Hinged flap for a watertight connector's lid: it holds the gasket still on the mouth while a locking cap turns round it. Stations in mm run forward from the rim; angles run anticlockwise from 3 o'clock, seen from the front, cap locked.

- Hinge: 4 mm pin at −21, 36.2 above the axis, cheeks 19 apart. Spring coil 8.2 across, 13.4 long; its leg presses 6.5 ahead of the pin, 59 N mm at most. Under the arm the housing's barrel reaches radius 26; the edge of its roof, at −26.9 and 40.6 above the axis, stops the open lid.
- Gasket: 38 bore, 55.6 outside, from −0.8 to 4.2. Inside the mouth, radius 17.7 to 22.6 is free.
- Cap: bore 70.2, inner face at 7.5, hollowed by its dome within radius 23.5. Two lugs, 8 wide, inward to radius 28.2, at 135° and 315°. Three ledges, 1.8 wide, to radius 32.5, at 112°, 215° and 315°. Peg 2.5 wide on radius 30.5, from −55° to −47°. Fitted at +60°, before the peg; works from 0 to +45°.

The gasket pushes with up to 95 N. It opens 135°, 20,000 times, outdoors. Yearly: 50,000.

Flap, arm and knuckle are one moulding in PA6 V0, tough enough for the hinge and easy to heat stake.

The flap is 69.8 mm across, at least 0.2 mm a side inside the cap, and 2.8 mm thick. The cap bears only on a track 1 mm wide and 0.5 mm high at 24.5 mm radius. This keeps the friction's lever short.

A lip 39 mm across stretches the 38 mm gasket bore. Its end is melted outward to 40.4 mm, which holds the rubber on.

Notches pass the lugs and ledges at 60 degrees, 15 beyond the working turn, so the cap cannot come off in use. A curved slot stops the peg at 45 degrees.

The knuckle is 18.5 mm wide. Its eye is 4.25 mm high but 4.95 mm long, so the freed lid can move forward and lie flat as the gasket relaxes. The spring's pocket is 14 mm wide, open to the rear for moulding, and leaves 2.25 mm side walls.

CAD program (build123d, mm):

```python
"""Hinge arm. The flap with its arm and knuckle. The lip is heat staked over the gasket.
z runs forward along the axis and y up. The mouth's rim, from which the brief counts, is at z = 49."""

from math import cos, radians, sin, tan
from build123d import *

DRAFT = 0.6
PLAY = 0.25
MOUTH = 49
TWIST = 45
LUG_W = 8
LUG_R = 28.2
PIN_Z = 28
PIN_Y = 36.2
PIN_D = 4
CHEEK_GAP = 19
CHEEK_R = 5.8
CHEEK_FOOT = 35
NOSE_SLOPE = -40
NOSE_Z = 37
EYE_LEAD = 0.4
ARM_W = CHEEK_GAP - 2 * PLAY
KNUCKLE_R = 5.5
HINGE_FLOAT = 0.7
ARM_UNDER, ARM_TOP, POCKET_W, POCKET_FLOOR, POCKET_ROOF = 28.2, 33.2, 14, PIN_Y - 4.55, PIN_Y + 4.25
COIL_R = 3.7
LEG_L = 6.5
RING_Z = 42
RING_L = 15.5
DISC_EDGE = 1
FACE = RING_Z + RING_L + DISC_EDGE
DISC_T = 2
GASKET_T = 5
SQUEEZE = 0.8
FLAP_R, FLAP_RIM, FLAP_Z, TRACK_R, TRACK_H = 34.9, 0.9, MOUTH - SQUEEZE + GASKET_T, 24.5, 0.5  # the cap bears only on the track
FLAP_T, SPRUE_D = FACE - DISC_T - TRACK_H - FLAP_Z, 3  # the sprue's stub stands under the cap's dome
LEDGES_AT, LEDGE_R, LEDGE_W, FIT_TURN = (112, 215, 315), 32.5, 1.8, 60  # they meet the flap's notches only at FIT_TURN
PEG_W, PEG_R, PEG_AT, PEG_ARC = 2.5, 30.5, -55, 8  # keeps the cap within its twist
LIP_R = 19.5
LIP_BEAD = 0.7


def turned(points, mode=Mode.ADD, arc=360, start=0):
    """Revolves an outline of (radius, z) about z."""
    with BuildSketch(Plane.XZ.rotated((0, 0, start))) as outline:
        Polygon(*points, align=None)
    revolve(outline.sketch, Axis.Z, arc, mode=mode)


def polar(r, angle):
    return r * cos(radians(angle)), r * sin(radians(angle))


def on_slope(r, slope, z):
    """The point (z, y) on a slope that passes over the hinge pin at the distance r."""
    return z, PIN_Y + r / cos(radians(slope)) + (z - PIN_Z) * tan(radians(slope))


def peg_outline(start, arc, width):
    with BuildSketch() as outline:
        with BuildLine(mode=Mode.PRIVATE) as track:
            CenterArc((0, 0), PEG_R, start, arc)
        SlotArc(track.wire(), width)
    return outline.sketch


def knuckle_eye():
    """Oblong, so that the freed lid lies flat on its gasket and the cap's lugs find the housing's bayonet ramps."""
    with BuildSketch(Plane.ZY) as eye:
        with Locations((PIN_Z - HINGE_FLOAT / 2, PIN_Y)):
            SlotCenterToCenter(HINGE_FLOAT, PIN_D + PLAY)
    return eye.sketch


staked = True

lip, front = FLAP_Z - GASKET_T, FLAP_Z + FLAP_T
end = lip - (0.9 if staked else 1.3)
bead = [(LIP_R + LIP_BEAD, lip - 0.4), (LIP_R + LIP_BEAD, lip), (LIP_R, lip)] if staked else []
with BuildPart() as part:
    turned([(0, FLAP_Z), (LIP_R - 1.4, FLAP_Z), (LIP_R - 1.2, end), (LIP_R - 0.1, end), *bead,
            (LIP_R, FLAP_Z), (FLAP_R, FLAP_Z), (FLAP_R, FLAP_Z + FLAP_RIM), (FLAP_R - 1.2, front), (TRACK_R + 1, front),
            (TRACK_R + 0.5, front + TRACK_H), (TRACK_R - 0.5, front + TRACK_H), (TRACK_R - 1, front),
            (SPRUE_D / 2, front), (SPRUE_D / 2, front + TRACK_H), (0, front + TRACK_H)])
    split(bisect_by=Plane.XZ.offset(-ARM_TOP))
    with BuildSketch(Plane.XY.offset(FLAP_Z)):  # notches for the cap's lugs and ledges, slot for its peg
        with PolarLocations(LUG_R - PLAY, 2, FIT_TURN - TWIST):
            Rectangle(10, LUG_W + 2 * PLAY, align=(Align.MIN, Align.CENTER))
        with Locations(*(Rot(0, 0, angle + FIT_TURN) * Pos(LEDGE_R - PLAY, 0) for angle in LEDGES_AT)):
            Rectangle(5, LEDGE_W + 1, align=(Align.MIN, Align.CENTER))
        add(peg_outline(PEG_AT - 1.5, PEG_ARC + TWIST + 1.1, PEG_W + 2 * PLAY))
    extrude(amount=FLAP_T, mode=Mode.SUBTRACT)
    with BuildSketch(Plane.ZY):
        with BuildLine():
            under = (PIN_Z, PIN_Y - KNUCKLE_R)
            crown = on_slope(KNUCKLE_R, NOSE_SLOPE, PIN_Z + polar(KNUCKLE_R, 90 + NOSE_SLOPE)[0])
            Polyline(under, (CHEEK_FOOT, ARM_UNDER + 0.2), (FLAP_Z, ARM_UNDER), (FLAP_Z, ARM_TOP), (NOSE_Z + 0.5, ARM_TOP + 0.2),
                     on_slope(KNUCKLE_R, NOSE_SLOPE, NOSE_Z + 0.5), crown)
            ThreePointArc(crown, (PIN_Z - KNUCKLE_R, PIN_Y), under)
        make_face()
    extrude(amount=ARM_W / 2, both=True)
    extrude(knuckle_eye(), ARM_W, both=True, mode=Mode.SUBTRACT)
    chamfer([e for e in part.edges(Select.LAST) if abs(e.center().X) > 1], EYE_LEAD)
    with BuildPart(mode=Mode.SUBTRACT):  # the spring's pocket, open to the rear
        back = PIN_Z - CHEEK_R
        with BuildSketch(Plane.ZY):
            Polygon((back, ARM_UNDER), (PIN_Z + 1.5, ARM_UNDER), (PIN_Z + 1.5, POCKET_FLOOR - 0.1), (PIN_Z + LEG_L + 0.5, POCKET_FLOOR),
                    (PIN_Z + LEG_L + 0.5, POCKET_FLOOR + 1), on_slope(KNUCKLE_R - 1.2, NOSE_SLOPE, PIN_Z + COIL_R),
                    (PIN_Z + 1.5, POCKET_ROOF), (PIN_Z - 2, POCKET_ROOF + 0.1),
                    (PIN_Z - 2, PIN_Y + CHEEK_R), (back, PIN_Y + CHEEK_R), align=None)
        extrude(amount=ARM_W, both=True)
        with BuildSketch(Plane.XY.offset(back)):
            Rectangle(POCKET_W, 3 * PIN_Y)
        extrude(amount=NOSE_Z - back, taper=DRAFT, mode=Mode.INTERSECT)

result = part.part
```
